- Seven upright cable sockets need a panel on top of a steerable wheel unit, inside the bore of its slewing bearing.
- Datum: steering axis; heights from the top plate.
- Supports: four M5 pillars, 45 high, at (±78, ±25).
- Sockets, put in from below and locked by nuts 5 thick on top: one M40 (nut 46 across flats), one M25 (nut 30, only 9 of thread), five M16 (nut 19). Each thread has a flat against turning: 1.2 deep, on the M25 1.0.
- The vehicle's cables twist as the unit steers, so every plug's centre should lie within 50 of the axis.
- Bearing bore: 234. Grease nipples in it, near +y and -y, are reached from above.
- Load: plugging and pulling by hand. Indoors, dusty.
- 300 a year.

The M25 socket sets the thickness: 9 mm of thread less a 5 mm nut leaves 4, so the panel is 3 mm sheet. Over this short span that is stiff enough for plugging by hand. It is S355, laser-cut with all its holes in one pass and painted. It needs no bends, as the pillars give the height.

The largest socket sits on the axis and the other six on a 96 mm circle, so all centres lie within 48 mm. The corners of the M40 and M25 nuts then still pass each other by 4 mm. Each hole has a flat that keeps its socket from turning while the nut is tightened.

A 136 mm disc covers the nuts, and two legs, 172 mm over both, reach the pillars. The legs point along x, so the bore stays open towards both grease nipples.

The model, in FreeCAD:

```python
"""Connector bridge. Stands on the top plate's pillars in the slewing ring's bore, and turns with the wheel unit. z = 0 is its underside, 45 above the top plate."""

import math
import FreeCAD as App
import Part
from FreeCAD import Vector


def polar(radius, angle):
    return radius * math.cos(math.radians(angle)), radius * math.sin(math.radians(angle))


def circle_of(pcd, count, start=0):
    return [polar(pcd / 2, start + 360 * k / count) for k in range(count)]


clearance_of = {4: 4.5, 5: 5.5, 6: 6.6, 8: 9, 10: 11, 12: 13.5}
bridge_t = 3
bridge_d = 136
bridge_leg_w = 66
bridge_span = 172
bridge_holes = [(side * 78, end * 25) for side in (-1, 1) for end in (-1, 1)]
# Sockets: thread_d, nose_d
traction_socket, steering_socket, signal_socket = (40, 0), (25, 23), (16, 0)
socket_play = 0.4
socket_flat = 1.2
socket_holes = circle_of(96, 6)
# Leads: socket, hole
traction_lead, steering_lead = (traction_socket, (0, 0)), (steering_socket, socket_holes[1])
traction_encoder_lead, steering_encoder_lead = (signal_socket, socket_holes[4]), (signal_socket, socket_holes[2])
angle_lead = (signal_socket, socket_holes[5])
switch_leads = [(signal_socket, socket_holes[0]), (signal_socket, socket_holes[3])]
leads = [traction_lead, traction_encoder_lead, steering_lead, steering_encoder_lead, angle_lead, *switch_leads]


def flatted_round(size, play=0):
    """The section of a socket's thread; its flat keeps it from turning in the bridge, and lies outside the nose."""
    thread_d, nose_d = size
    flat = max(thread_d / 2 - socket_flat, nose_d / 2) + play / 2
    radius = (thread_d + play) / 2
    half = math.sqrt(radius ** 2 - flat ** 2)
    start, end = Vector(flat, half, 0), Vector(flat, -half, 0)
    arc = Part.Arc(start, Vector(-radius, 0, 0), end).toShape()
    line = Part.LineSegment(end, start).toShape()
    return Part.Face(Part.Wire([arc, line]))


def upright_edges(shape):
    return [e for e in shape.Edges if abs(e.CenterOfMass.z - bridge_t / 2) < 0.01]


legs = Part.makeBox(bridge_span, bridge_leg_w, bridge_t, Vector(-bridge_span / 2, -bridge_leg_w / 2, 0))
legs = legs.makeFillet(8, upright_edges(legs))
bridge = Part.makeCylinder(bridge_d / 2, bridge_t).fuse(legs).removeSplitter()
# the inner corners between the disc and the legs
corners = [e for e in upright_edges(bridge)
           if math.hypot(e.CenterOfMass.x, e.CenterOfMass.y) < bridge_d / 2 + 1]
bridge = bridge.makeFillet(10, corners)

holes = [flatted_round(socket, socket_play).translated(Vector(*hole, 0)).extrude(Vector(0, 0, bridge_t))
         for socket, hole in leads]
holes += [Part.makeCylinder(clearance_of[5] / 2, bridge_t, Vector(x, y, 0)) for x, y in bridge_holes]

result = bridge.cut(holes)
Part.show(result)
```
